The gear wheel of a 25:1 cycloidal reducer. Two work side by side, on eccentrics half a turn apart, and one design must serve both places.
- Outside: 26 fixed pins of 3.5 mm on a 72 mm circle. Each input turn moves the part back by 1/25 turn.
- Inside: an eccentric of 32.4 mm with 1.1 mm throw, and on it twenty 5 x 5 mm rollers that run directly in the part.
- Output: six sleeves of 6.5 mm, evenly spaced on a 54.5 mm circle, with six 6 mm posts midway between them that must not touch.
- Two of these parts and a 0.3 mm spacer share a gap of 10.6 mm.
- 45 N m each, 125 N m in stops; 3,000 rpm; grease.
- Play at flank, sleeve hole and rollers: 0.004 mm each.
- The grinder makes only rounds, flats and bevels.
- Number needed: 2,400 a year.

Rollers, sleeves and pins all roll on this part, so it is hardened 100Cr6. Twenty-five lobes follow a shortened epicycloid, set in by the pin's radius plus 0.004 mm, about 70.7 mm across.

The blank is turned from tube and the lobes are milled. After press-quenching, the faces, bore and sleeve holes are ground. The lobes can't be ground here, so they are lapped to size.

The bore is 42.404 mm: eccentric, two rollers and play. The sleeve holes are the sleeve plus twice the throw plus play, 8.704 mm. That leaves 1.7 mm of steel to the bore and 1.5 mm to the nearest lobe root. The 8.7 mm post holes clear the posts by 0.25 mm.

The thickness of 5.1 mm leaves 0.1 mm of end play in the gap. Six holes and 26 pins are both even numbers, so the same disc turned by half a turn fits the second eccentric. A 1.5 mm hole under one lobe marks how far round it is turned. Its mouth is sunk to 2.5 mm on one face only: a plain hole wouldn't show which face is up, and with one disc upside down the sleeve holes miss by at least 0.19 mm. The sunk mouth is cut in the same clamping as the lobes and holes, as later nothing tells which face to mark, and is 0.5 mm deep after grinding. Both discs go in with it facing the same way.

The model, in FreeCAD:

```python
"""Cycloid disc."""

import FreeCAD as App
import Part
from FreeCAD import Vector
from math import atan2, cos, radians, sin

BLEND = 0.2
LOBES = 25  # and so the ratio
RING_PINS = LOBES + 1
PIN_CIRCLE = 72
RING_PIN_D = 3.5
THROW = 1.1  # of each eccentric
FLANK_PLAY = 0.004
HOLE_PLAY = 0.004
ROLLER_PLAY = 0.004
DISC_T = 5.1
MARK_D, MARK_R, MARK_LOBE = 1.5, 31.5, 9  # timing hole under a lobe
MARK_SINK_D = 2.5  # its mouth on the upper face only, to tell the faces apart
ECCENTRIC_D = 32.4
ROLLER_D = 5
DISC_BORE = ECCENTRIC_D + 2 * ROLLER_D + ROLLER_PLAY
SLEEVES, CARRIER_CIRCLE, CARRIER_ANGLE = 6, 54.5, 6  # the first sleeve hole lies at this angle plus OUTPUT_ANGLE from the root on +x
SLEEVE_D = 6.5
DISC_HOLE, DISC_POST_HOLE = SLEEVE_D + 2 * THROW + HOLE_PLAY, 8.7
OUTPUT_ANGLE = 25


def circle_of(diameter, count, angle=0):
    """Evenly spaced points on a circle."""
    return [(diameter / 2 * cos(a), diameter / 2 * sin(a)) for a in (radians(angle + k * 360 / count) for k in range(count))]


DISC_HOLE_AT = circle_of(CARRIER_CIRCLE, SLEEVES, OUTPUT_ANGLE + CARRIER_ANGLE)
DISC_POST_HOLE_AT = circle_of(CARRIER_CIRCLE, SLEEVES, OUTPUT_ANGLE + CARRIER_ANGLE + 180 / SLEEVES)
MARK_AT = circle_of(2 * MARK_R, LOBES, 180 / LOBES)[MARK_LOBE]


def flank(angle):
    """The point of a disc's outline, a shortened epicycloid less the pin's radius, at that many degrees from the root on +x."""
    t, r = radians(angle), PIN_CIRCLE / 2
    x, y = r * cos(t) - THROW * cos(RING_PINS * t), r * sin(t) - THROW * sin(RING_PINS * t)
    normal = atan2(r * sin(t) - THROW * RING_PINS * sin(RING_PINS * t), r * cos(t) - THROW * RING_PINS * cos(RING_PINS * t))
    inward = RING_PIN_D / 2 + FLANK_PLAY
    return Vector(x - inward * cos(normal), y - inward * sin(normal), 0)


LOBE_PARTS = [(1 - cos(radians(k * 180 / 36))) / 2 for k in range(37)]  # of a pitch, from root to root, closest at the roots

# After hardening, sleeve holes, bore and faces are ground; the lobes are lapped to size, for want of a profile grinder
edges = []
for lobe in range(LOBES):
    curve = Part.BSplineCurve()
    curve.interpolate([flank((lobe + part) * 360 / LOBES) for part in LOBE_PARTS])
    edges.append(curve.toShape())
disc = Part.Face(Part.Wire(edges)).extrude(Vector(0, 0, DISC_T))

disc = disc.cut(Part.makeCylinder(DISC_BORE / 2, DISC_T + 2, Vector(0, 0, -1)))
disc = disc.makeChamfer(BLEND, [e for e in disc.Edges if isinstance(e.Curve, Part.Circle)])

holes = [Part.makeCylinder(DISC_HOLE / 2, DISC_T + 2, Vector(x, y, -1)) for x, y in DISC_HOLE_AT]
holes += [Part.makeCylinder(DISC_POST_HOLE / 2, DISC_T + 2, Vector(x, y, -1)) for x, y in DISC_POST_HOLE_AT]
for hole in holes:
    disc = disc.cut(hole)

# cut in the same clamping as the lobes
sink = (MARK_SINK_D - MARK_D) / 2  # depth of a 90 degree countersink
disc = disc.cut(Part.makeCylinder(MARK_D / 2, DISC_T + 2, Vector(*MARK_AT, -1)))
disc = disc.cut(Part.makeCone(MARK_D / 2, MARK_SINK_D / 2, sink, Vector(*MARK_AT, DISC_T - sink)))

result = disc
Part.show(result)
```
